Design the sloping rear shell of the housing over a robot's diesel engine. Datum: the slewing axis, X forward, heights from the ground.

- Below: a round skirt of inside radius 696, which rises to z = 1,264 at the back.
- Above: sloping eaves that start at z = 1,470, at x = −463 behind and y = ±455 at the sides.
- Sides: flush with the doors, whose inner planes lie 700 from the centre at z = 1,075 and 440 at z = 1,495. The doors end at x = −270 and need a 4 mm gap.
- Exhaust: an upright 36 mm pipe at (−540, 110), ending at z = 1,405. It shakes with the engine.
- An emergency stop button with a 22 mm panel neck, in reach from the ground and away from the exhaust.
- Rain, knocks and engine heat. Two a year.

Three slopes have to meet: one at the back and one on each side, in line with the doors. I make them as a single 2.5 mm DC01 sheet, laser cut and rolled at two corners to a 70 mm inside radius. Rolled corners save two welds, each about 60 mm long, shed water and stiffen the shell. Its front edges stop at x = −274 for the door gap.

The back slope runs straight from the skirt to the eave, about 42° from level. A round upright pipe meets such a slope as an oval, so the exhaust opening is a slot, 52 mm wide and 72 mm long up the slope. That leaves 8 mm on each side of the pipe for the engine's shaking.

The pipe itself is too short. At its middle it ends level with the sheet's outer face, and its front rim lies 16 mm under that face, so the engine's fan can draw hot fumes into the housing. I ask the engine's designer to make it 50 mm longer before the machine runs, to end at z = 1,455, which is 27 mm above the slot's upper edge. The slot is long enough for that: it leaves the longer pipe 7 mm in front and 9 mm behind. The model below draws only the shell.

The stop button gets a 22.4 mm hole on the same slope, 360 mm across from the exhaust and about 1,390 mm above the ground, where a standing person reaches it.

The model, in CadQuery:

```python
"""Hood rear."""

import math
import cadquery as cq

ENGINE = (-375, 20)
EXHAUST = (-165, 90)
DECK_TOP = 965
HOOD_R = 696
HOOD_T = 2.5
ROOF_Z = 1495
HOOD_ROUND = 70
HOOD_BEVEL = (30, 25)
FLANK, REAR = (90, 700, 1075, 440), (180, 700, 1260, 435)
DOOR_X = -270
DOOR_GAP = 4
STOP_BUTTON = (250, 200)  # on the rear facet, away from the exhaust


def facet(azimuth, r, z, top, top_z=ROOF_Z):
    """A facet's plane: x is level, y runs up its slope, z points out."""
    c, s = math.cos(math.radians(azimuth)), math.sin(math.radians(azimuth))
    return cq.Plane((r * c, r * s, z), (-s, c, 0), ((top_z - z) * c, (top_z - z) * s, r - top))


def bevel(azimuth, r, z, top):
    inward, down = HOOD_BEVEL
    return facet(azimuth, top + (r - top) * down / (ROOF_Z - z), ROOF_Z - down, top - inward)


def beyond(plane):
    """All that lies outside a plane."""
    return cq.Workplane(plane).rect(6000, 6000).extrude(3000)


def hood_room():
    """The room inside the rear of the housing; its sheets are laid on this."""
    facets = [REAR, FLANK, (-FLANK[0], *FLANK[1:])]
    room = cq.Workplane("XY", origin=(DOOR_X - DOOR_GAP - 1500, 0, DECK_TOP)).box(
        1500, 3000, ROOF_Z - DECK_TOP, centered=(False, True, False)
    )
    for f in facets:
        room = room.cut(beyond(facet(*f)))
    room = room.edges("not (#Z or >X)").fillet(HOOD_ROUND)
    for f in facets:
        room = room.cut(beyond(bevel(*f)))
    return room.intersect(cq.Workplane("XY").circle(HOOD_R).extrude(2 * ROOF_Z))


def make_hood_rear():
    # The facets and the rounds between them; the bevels and the roof lie flatter.
    skin = (
        hood_room()
        .faces()
        .filter(lambda f: 0.1 < f.normalAt().z < 0.83)
        .each(lambda f: f.thicken(HOOD_T), combine=False)
        .combine()
    )

    # The exhaust pipe rises upright through the rear facet.
    _, r, z, top = REAR
    x, y = ENGINE[0] + EXHAUST[0], ENGINE[1] + EXHAUST[1]
    pipe = (-y, (r + x) * math.hypot(r - top, ROOF_Z - z) / (r - top))
    openings = (
        cq.Workplane(facet(*REAR))
        .pushPoints([pipe])
        .slot2D(72, 52, 90)
        .pushPoints([STOP_BUTTON])
        .circle(22.4 / 2)  # IEC 60947-5-1 panel hole
        .extrude(2 * HOOD_T, both=True)
    )
    return skin.cut(openings)


result = make_hood_rear()
```
